The two skins of a drone's fuselage meet in a glued seam along the belly. Behind the rear bulkhead nothing yet backs that seam, and rough landings try to open it.

- The seam to be backed runs 480 mm aft from the rear bulkhead to the tail ring.
- Ahead of there an ash keel, 44 mm wide and 15 mm high, backs the seam. It passes through a notch in the rear bulkhead and ends flush with its rear face.
- The inside of the belly rises along the seam to be backed: 0 at the bulkhead, about 31 mm at 270 mm aft, about 71 mm at the ring.
- Two bulkheads cross the seam, 200 to 206 mm and 327 to 336 mm aft. They can be notched.
- Just ahead of the ring, the parachute's liner lies 18 mm above the belly.
- The part must bond to both skins. Damp collects here.
- One per aircraft, 200 a year.

A strip glued across the seam turns a butt joint into a lap on each skin. Its lower edge has to follow a curved belly, so I cut it in side view from 12 mm birch plywood. The laser gives the curve directly, with no bending or steaming, and varnish keeps out damp. The lower edge is the glue face, so its char is sanded off and it stays free of varnish.

The plate's thickness becomes the strip's width, which puts 6 mm of glue face on each skin. It is also 12 mm high throughout. At the tail end that leaves about 6 mm under the parachute liner.

One piece runs the full 480 mm, through notches in both bulkheads, so the backing is not interrupted where they stand. Its ends butt against the end of the keel, in the rear bulkhead's notch, and against the tail ring.

CAD program (CadQuery, mm):

```python
"""Tail keel. Straps the belly's seam from the keel to the tail ring.

Drawn in side view: x forward, y up, z across the seam. The rear bulkhead's rear face lies at x = -490, where the inside of the belly is at about y = -291;
the tail ring's front face lies at x = -970."""

import math
import cadquery as cq

SEAM = 0.08
KEEL_PLY = 12
HULL = ((-1222, 5, -48, -64, 2, 2), (-1212, 16, -30, -86, 2, 2), (-1182, 30, -14, -118, 2.2, 2.1), (-1110, 48, -3, -168, 2.8, 2.4),
        (-980, 68, -2, -220, 3.3, 2.7), (-760, 91, 2, -263, 3.8, 3), (-490, 110, 6, -294, 4.4, 3.3), (-250, 118, 7, -294, 4.8, 3.3),
        (0, 120, 6, -294, 5.4, 3.3), (364, 117, 2, -294, 4.3, 3.3), (560, 109, -6, -264, 3, 2.7), (790, 94, -20, -204, 2.1, 2.1))
TAIL_SPLIT = -980
HULL_WALL = 2.75
HULL_DRAFT = 3
REAR_Y = -490
TAIL_RING = 10
TAIL_KEEL_H = 12


def sin(degrees):
    return math.sin(math.radians(degrees))


def cos(degrees):
    return math.cos(math.radians(degrees))


def tan(degrees):
    return math.tan(math.radians(degrees))


def steps(first, last, count):
    return [first + (last - first) * k / count for k in range(count + 1)]


def solve(rising, low, high):
    """Where a rising function is nought."""
    for _ in range(32):
        middle = (low + high) / 2
        low, high = (middle, high) if rising(middle) < 0 else (low, middle)
    return middle


def station(rows, at):
    """The sizes at that place, on curves that pass through the rows and never overshoot them."""
    rates = [[(v - u) / (b[0] - a[0]) for u, v in zip(a, b)] for a, b in zip(rows, rows[1:])]
    slopes = [rates[0], *([2 * p * q / (p + q) if p * q > 0 else 0 for p, q in zip(a, b)] for a, b in zip(rates, rates[1:])), rates[-1]]
    k = min(max(sum(r[0] <= at for r in rows) - 1, 0), len(rows) - 2)
    h = rows[k + 1][0] - rows[k][0]
    t = (at - rows[k][0]) / h
    return [(1 + 2 * t) * (1 - t) ** 2 * a + t * (1 - t) ** 2 * h * p + t * t * (3 - 2 * t) * b + t * t * (t - 1) * h * q
            for a, b, p, q in zip(rows[k], rows[k + 1], slopes[k], slopes[k + 1])]


def hull_skin(y, turn):
    """x and z of the right side, turn degrees round from the top seam."""
    _, half, top, bottom, upper, lower = station(HULL, y)
    full = upper if turn < 90 else lower
    reach = (abs(sin(turn)) ** full + abs(cos(turn)) ** full) ** (-1 / full)
    x = half * reach * sin(turn)
    return x, (top + bottom) / 2 + ((top - bottom) / 2 - x * tan(HULL_DRAFT)) * reach * cos(turn)


def hull_normal(y, turn):
    turn = min(max(turn, 0.1), 179.9)
    (x0, z0), (x1, z1), (x2, z2), (x3, z3) = hull_skin(y, turn - 0.05), hull_skin(y, turn + 0.05), hull_skin(y - 0.5, turn), hull_skin(y + 0.5, turn)
    normal = (z0 - z1, (z1 - z0) * (x3 - x2) - (x1 - x0) * (z3 - z2), x1 - x0)
    return [v / math.hypot(*normal) for v in normal]


def hull_point(y, turn, inset=0):
    (x, z), (nx, _, nz) = hull_skin(y, turn), hull_normal(y, turn)
    return x - inset * nx / (nx * nx + nz * nz), z - inset * nz / (nx * nx + nz * nz)


def keel_level(y):
    """Where the lower edge of a plywood keel lies on the inside of the belly."""
    return hull_point(y, solve(lambda turn: KEEL_PLY / 2 - hull_point(y, turn, HULL_WALL + SEAM)[0], 90, 180), HULL_WALL + SEAM)[1]


def belly_line(first, last, up=0):
    return [(y, keel_level(y) + up) for y in steps(first, last, 12)]


span = (TAIL_SPLIT + TAIL_RING, REAR_Y)
low = belly_line(*span)
top = belly_line(*span, TAIL_KEEL_H)

result = (
    cq.Workplane("XY")
    .spline(low, parameters=list(range(len(low))))
    .lineTo(*top[-1])
    .spline(top[::-1], parameters=list(range(len(top))))
    .close()
    .extrude(KEEL_PLY / 2, both=True)
)
```
